A finger on the cover of a toy drone has to work a small switch on a circuit board below. This piece carries the push. Heights are in mm above the free top of the switch's plunger, all on one vertical axis.
- Switch: clicks at 1.6 N after 0.25 of travel.
- Deck: a guide hole 2.2 across, from 0.1 to 2.1.
- Cover: a hole 8.0 across, from 7.3 to its outer face at 8.55.
- The piece goes in from above before the cover, and must stay captive once the cover is on.
- A hard push may bow the circuit board. Past 0.4 beyond the click, the deck must take the load.
- Room between deck and cover: 12 across.
- White, to match the cover; dry indoor and garden use.
- 100,000 a year.

The piece must be captive, guided at both ends and unable to crush the switch. One round moulding does all three, in white ABS like the visible surface round it.

The head is 7.6 mm across, 0.2 mm clear a side, and stands 0.45 mm proud of the cover. Below the hole a 9.4 mm flange keeps it in. The flange rests 0.35 mm under the cover, so the cover never preloads the switch.

The stem ends in a 1.8 mm tip that runs in the deck's hole. At 2.75 mm the stem steps out to 2.9 mm, wider than the hole. That shoulder is 0.65 mm above the deck, which is the 0.25 mm travel plus the 0.4 mm allowed. A harder push lands there.

The head is hollow round the stem, with a 1.2 mm top, so that it does not sink as a solid plug would. The stem's root is still 3.1 mm thick and can draw a shallow dimple in the middle of the top; a fine matt texture on that face of the tool makes it hard to see. The parting runs round the top of the flange, out of sight.

The model, in CadQuery:

```python
"""Power button. It stands on the switch, captive under the cover by its flange. Its stem is guided in the deck, on which a shoulder lands if a hard push bows the board.
The free top of the switch's plunger is at z = SWITCH_TOP = 30.3 here, not at z = 0."""

import cadquery as cq

DECK = 31.6
CROWN_Z = 39.2
BUTTON_D = 7.6
BUTTON_SEAT, BUTTON_FLANGE, STEM_D, STEM_TIP = 37.6, 9.4, 2.9, 1.8
BUTTON_LIFT = 0.35
BUTTON_OVER = 0.4
STEM_BOSS_H = 0.8
BOARD_T = 0.8
BOARD_Z = 27.5
SWITCH_H = 1.4
PLUNGER_H = 0.6
SWITCH_TRAVEL = 0.25
BOARD_TOP = BOARD_Z + BOARD_T
SWITCH_TOP = BOARD_TOP + SWITCH_H + PLUNGER_H


def turned(profile):
    """A profile (r, z) revolved about z."""
    return cq.Workplane("XZ").polyline(profile).close().revolve(360, (0, 0), (0, 1))


r, top, flange, shoulder = BUTTON_D / 2, CROWN_Z + 0.1, BUTTON_SEAT - BUTTON_LIFT, DECK + STEM_BOSS_H + SWITCH_TRAVEL + BUTTON_OVER
button = turned([(0, SWITCH_TOP), (STEM_TIP / 2 - 0.3, SWITCH_TOP), (STEM_TIP / 2, SWITCH_TOP + 0.3), (STEM_TIP / 2, shoulder), (STEM_D / 2, shoulder),
                 (STEM_D / 2 + 0.1, top - 1.2), (r - 1.2, top - 1.2), (r - 1.1, flange - 1.1), (BUTTON_FLANGE / 2, flange - 1.1),
                 (BUTTON_FLANGE / 2, flange), (r, flange), (r, top), (0, top)])
button = button.faces(">Z").edges("%CIRCLE").fillet(0.4)

result = button
```
